- Rim of a small driven, steered mower wheel with its motor inside; 6,000 a year.
- Datum: the wheel's axis, z = 0 at the tyre's middle, +z outward.
- Tyre: 80 wide, bore 71.4, eight slots 3.2 wide, out to radius 42.5. Its inner end is recessed 3 mm, to radius 43.6.
- Bearing 50 x 65 x 7 at z -37 to -30; its outer ring is bonded in.
- Motor housing: 42 mm across, its screw heads reaching z 25.7.
- Drive: a steel socket, hexagonal, 12.08 across flats, from z 27 to 39.5, pressed in from outside, with an 18 mm flange on top.
- Outer dome, which retains the tyre: seats at z 39.5, three 2.9 mm screws at radius 12.5.
- Torque 1.5 N·m, 3 at peak; wheel load up to 100 N, plus shocks.
- Wet grass and grit.

The rim is a cup over the motor: a barrel inside the tyre, closed by a web near its outer end. It carries shocks and drive torque on walls of about 3 mm, so I mould it in glass-filled nylon.

The web lies at z 27 to 30, 1.3 mm clear of the screw heads. A hub 20 mm across rises from it to z 39.5, so the steel hexagon gets 12.5 mm of length. At 3 N·m its flanks press with about 10 MPa, which the nylon bears. Three bosses beside the hub take the dome's screws.

The tyre slides on from outside. Eight keys drive it. They are 3.1 mm wide and out to radius 42.3 at the inner end, and their draft brings them down to 1.7 mm and radius 41.6 at the web. A flange of radius 43 in the tyre's recess stops it at the inner end.

The bearing's seat is 0.1 to 0.17 mm larger in radius than the ring. That is room for adhesive, and it spares the seat from machining. A shoulder at z -30 sets the ring's depth. That corner stays sharp, and so do those at the floors of the screw holes and the six upright creases where the bosses run into the hub; the hexagon's have a 0.5 radius, and the other inside corners 0.6 or more.

CAD program (CadQuery, mm):

```python
"""Front rim."""

import math
import cadquery as cq


def polar(r, angle, centre=(0, 0)):
    return centre[0] + r * math.cos(math.radians(angle)), centre[1] + r * math.sin(math.radians(angle))


def circle_of(r, count, start=0, centre=(0, 0)):
    return [polar(r, start + k * 360 / count, centre) for k in range(count)]


WALL, THIN = 3, 2.5
RIB_DRAFT = 0.6
CORNER = 1.5
TIGHT_ROOT = 0.6
PILOT = {2.2: 1.7, 2.9: 2.3, 3.5: 2.8, 4.2: 3.3}  # cored holes for thread-forming screws
FRONT_HALF = 40
RIM_R, RIM_KEYS, RIM_KEY_R, RIM_WEB = 35.5, 8, 43, 30
RIM_BEARING = (50, 65, 7)  # thin section bearing 6810
RIM_BEARING_Z = -37
DOME_FLOOR = 42
DOME_SCREWS = circle_of(12.5, 3, 90)
RIM_HEX = 12


def rise(run, angle):
    return run * math.tan(math.radians(angle))


def post(d, spot, z0, z1, draft=0):
    """Round, d across at z0, and growing by the draft toward z1."""
    run = abs(z1 - z0)
    way = cq.Vector(0, 0, math.copysign(1, z1 - z0))
    return cq.Solid.makeCone(d / 2, d / 2 + rise(run, draft), run, cq.Vector(*spot, z0), way)


def boss(screw, spot, tip, root):
    return post(round(2 * screw + 0.5), spot, tip, root, RIB_DRAFT)


def pilot(screw, spot, mouth, floor):
    return post(PILOT[screw], spot, mouth, floor, -RIB_DRAFT)


def hexagon(flats, z0, z1):
    return (
        cq.Workplane("XY", origin=(0, 0, z0))
        .polygon(6, 2 * flats / math.sqrt(3))
        .extrude(z1 - z0)
        .edges("|Z")
        .fillet(0.5)
    )


seat, inner = RIM_BEARING[1] / 2, -FRONT_HALF
shoulder = RIM_BEARING_Z + RIM_BEARING[2]


def at_root(edge):
    """The feet of the posts on the web, and of the keys and the rim on the flange and each other."""
    middle = edge.Center()
    r = math.hypot(middle.x, middle.y)
    if abs(middle.z - RIM_WEB) < 0.01:
        return r < 17
    if abs(middle.z - (inner + 3)) < 0.01:
        return r > 30
    return inner + 3 < middle.z < 10 and RIM_R - 1.5 < r < RIM_R + 0.5


rim = (
    cq.Workplane("XZ")
    .polyline([
        (0, RIM_WEB), (RIM_R - 1.3, RIM_WEB), (RIM_R, inner + 3), (RIM_KEY_R, inner + 3),
        (RIM_KEY_R + 0.1, inner), (seat + 0.5, inner), (seat + 0.17, RIM_BEARING_Z), (seat + 0.1, shoulder),
        (seat - 0.8, shoulder), (seat - 1.5, RIM_WEB - WALL), (0, RIM_WEB - WALL),
    ])
    .close()
    .revolve(360, (0, 0, 0), (0, 1, 0))
    .edges(cq.selectors.BoxSelector(
        (-seat, -seat, RIM_WEB - WALL - 0.1), (seat, seat, RIM_WEB - WALL + 0.1), boundingbox=True))
    .fillet(CORNER)
)

key_in, key_out = RIM_R - 2.6, RIM_KEY_R - 0.7
keys = (
    cq.Workplane("XY", origin=(0, 0, inner + 3))
    .polarArray((key_in + key_out) / 2, 0, 360, RIM_KEYS)
    .rect(key_out - key_in, 2 * 1.55)
    .extrude(RIM_WEB - inner - 3, taper=RIB_DRAFT)
)
rim = rim.union(keys)

rim = rim.union(post(RIM_HEX + 8, (0, 0), DOME_FLOOR - THIN, RIM_WEB, 1))
for s in DOME_SCREWS:
    rim = rim.union(boss(2.9, s, DOME_FLOOR - THIN, RIM_WEB))

rim = rim.edges().filter(at_root).fillet(TIGHT_ROOT)  # all but the bearing's seat

for s in DOME_SCREWS:
    rim = rim.cut(pilot(2.9, s, DOME_FLOOR, RIM_WEB - 1))
rim = rim.cut(hexagon(RIM_HEX, 0, DOME_FLOOR))

result = rim
```
